- Front and sloping shoulder of an electrics housing beside a robot's moving mast.
- Datum: machine's middle x = 0, housing's front y = 0 (rearward positive), deck top z = 0.
- Inner wall: x = 188. Side panel: its front returns end at x = 411.5, the upper one starts at z = 814, its skin's inner face is at x = 458.5, and its front corner is rounded 18 inside.
- Shoulder: from z = 676 at y = 0 to z = 811 at y = 265; above it a wall up to z = 984 for the lid.
- A feed rail ends behind the front, low down; hide the gap beside it toward the mast.
- The mast comes forward through that gap: up to x = 98 low down, and a hanging conduit above z = 195.
- Status lamp: face 113.6 × 10.6, flange 126 × 24 behind.
- Mortar splashes. 200 a year.

Three faces in a row make one folded strip: front, shoulder and upper wall, with two bends in 1.5 mm 5052. Water and loose lumps run off the 27° shoulder. Splashed mortar sticks to it, as it does to a wall, and must be wiped off before it sets.

The shoulder reaches further out than the other two faces, to x = 458.45, just inside the side panel's skin, with its front corner rounded to 20 mm, so it closes the top of that panel and can be welded there. At the rear the panel's upper return starts at y = 265, z = 814. A plain edge that stopped short of the upper bend, at y = 263, z = 810, would leave a slot of 4.5 × 47 mm open to the electrics, too wide to fill with weld in 1.5 mm sheet. So a third bend turns a flange 44 mm wide up behind the return, 0.1 mm from it and lapping it by 10 mm. The return's lower edge is welded to it, and the weld also fills the notches at the flange's ends, 1.5 and 2 mm wide.

To hide the rail, an ear runs from the front toward the mast as far as x = 128. That leaves 30 mm to the moving stage. Its top slopes from z = 166 down to 128, below the hanging conduit.

The lamp gets a 114 × 11 mm slot 35 mm under the shoulder's edge, where people in front of the robot see it while it drives up to a wall. At work it faces that wall, less than 300 mm away, and only its glow shows. There are no other holes.

The model, in FreeCAD:

```python
"""Right front panel. Here z is measured from the floor, 284 below the deck's top."""

import math
import FreeCAD as App
import Part
from FreeCAD import Vector

DECK_Z = 284
BODY_X = 460
INNER_X = 188
SKIN = 1.5
CORNER_R = 18
SHOULDER_Z = 960
STEP_Y = 265
STEP_Z = 1095
LID_Z = 1250
SEAM_X = 411
EAR_X = 128
EAR_Z = (412, 450)
SLOPE = (STEP_Z - SHOULDER_Z) / STEP_Y
LAMP_X, LAMP_Z, LAMP_L, LAMP_H = 315, 925, 114, 11
LID_LAP = 18
BEND_R = 2
RIM_Z = LID_Z + LID_LAP

TILT = math.atan(SLOPE)
STRETCH = math.hypot(1, SLOPE)  # length along the shoulder per unit of y


def prism(points, way):
    """Extrudes the polygon through the points."""
    return Part.Face(Part.makePolygon(points + points[:1])).extrude(way)


def round_edge(shape, middle, r):
    """Fillets the edge with its middle at the given point."""
    edge = min(shape.Edges, key=lambda e: e.CenterOfMass.distanceToPoint(middle))
    return shape.makeFillet(r, [edge])


def slot(a, b, width, depth):
    """A slot with round ends between two centres, to cut towards the rear."""
    r = width / 2
    up, out = Vector(0, 0, r), Vector(r, 0, 0)
    wire = Part.Wire([
        Part.LineSegment(a - up, b - up).toShape(),
        Part.Arc(b - up, b + out, b + up).toShape(),
        Part.LineSegment(b + up, a + up).toShape(),
        Part.Arc(a + up, a - out, a - up).toShape(),
    ])
    return Part.Face(wire).extrude(Vector(0, depth, 0))


def shoulder(y):
    """Height of the shoulder's upper side."""
    return SHOULDER_Z + SLOPE * y


def underside(y):
    """Height of the shoulder's lower side."""
    return shoulder(y) - SKIN * STRETCH


def profile(x, points):
    return [Vector(x, y, z) for y, z in points]


edge = BODY_X - SKIN - 0.05
flange_x, flange_y = (SEAM_X + SKIN, edge - BEND_R), STEP_Y + SKIN + 0.1  # a flange behind the side panel's upper return, clear of the radius in its corner

# front, shoulder and upright, folded from one strip
back_y = STEP_Y + SKIN
panel = prism(profile(INNER_X, [
    (0, DECK_Z), (0, SHOULDER_Z), (STEP_Y, STEP_Z), (STEP_Y, RIM_Z),
    (back_y, RIM_Z), (back_y, underside(back_y)), (SKIN, underside(SKIN)), (SKIN, DECK_Z),
]), Vector(SEAM_X - INNER_X, 0, 0))
middle_x = (INNER_X + SEAM_X) / 2
panel = round_edge(panel, Vector(middle_x, 0, SHOULDER_Z), 2 * SKIN)
panel = round_edge(panel, Vector(middle_x, SKIN, underside(SKIN)), SKIN)
panel = round_edge(panel, Vector(middle_x, STEP_Y, STEP_Z), BEND_R)
panel = round_edge(panel, Vector(middle_x, back_y, underside(back_y)), BEND_R + SKIN)

# ear beside the front
ear = prism([
    Vector(EAR_X, 0, DECK_Z), Vector(INNER_X, 0, DECK_Z),
    Vector(INNER_X, 0, EAR_Z[1]), Vector(EAR_X, 0, EAR_Z[0]),
], Vector(0, SKIN, 0))
ear = round_edge(ear, Vector(EAR_X, SKIN / 2, EAR_Z[0]), 8)

# outer end of the shoulder, drawn flat and then tilted
front_v, rear_v = 2 * STRETCH, STEP_Y * STRETCH
bend_v = rear_v - BEND_R * math.tan((math.pi / 2 - TILT) / 2)  # where the upright's bend begins
wing = prism([
    Vector(SEAM_X, front_v, 0), Vector(edge, front_v, 0), Vector(edge, rear_v, 0),
    Vector(flange_x[0], rear_v, 0), Vector(flange_x[0], bend_v, 0), Vector(SEAM_X, bend_v, 0),
], Vector(0, 0, -SKIN))
wing = round_edge(wing, Vector(edge, front_v, -SKIN / 2), CORNER_R + 2)
wing.Placement = App.Placement(Vector(0, 0, SHOULDER_Z), App.Rotation(Vector(1, 0, 0), math.degrees(TILT)))

# flange
flange_back = flange_y + SKIN
flange = prism(profile(flange_x[0], [
    (STEP_Y, STEP_Z), (flange_y, shoulder(flange_y)), (flange_y, STEP_Z + 13),
    (flange_back, STEP_Z + 13), (flange_back, underside(flange_back)),
    (STEP_Y + SKIN * math.sin(TILT), STEP_Z - SKIN * math.cos(TILT)),
]), Vector(flange_x[1] - flange_x[0], 0, 0))
middle_x = (flange_x[0] + flange_x[1]) / 2
flange = round_edge(flange, Vector(middle_x, flange_y, shoulder(flange_y)), BEND_R)
flange = round_edge(flange, Vector(middle_x, flange_back, underside(flange_back)), BEND_R + SKIN)

panel = panel.multiFuse([ear, wing, flange]).removeSplitter()

lamp = slot(Vector(LAMP_X - LAMP_L / 2 + LAMP_H / 2, -1, LAMP_Z),
            Vector(LAMP_X + LAMP_L / 2 - LAMP_H / 2, -1, LAMP_Z), LAMP_H, SKIN + 2)

result = panel.cut(lamp)
Part.show(result)
```
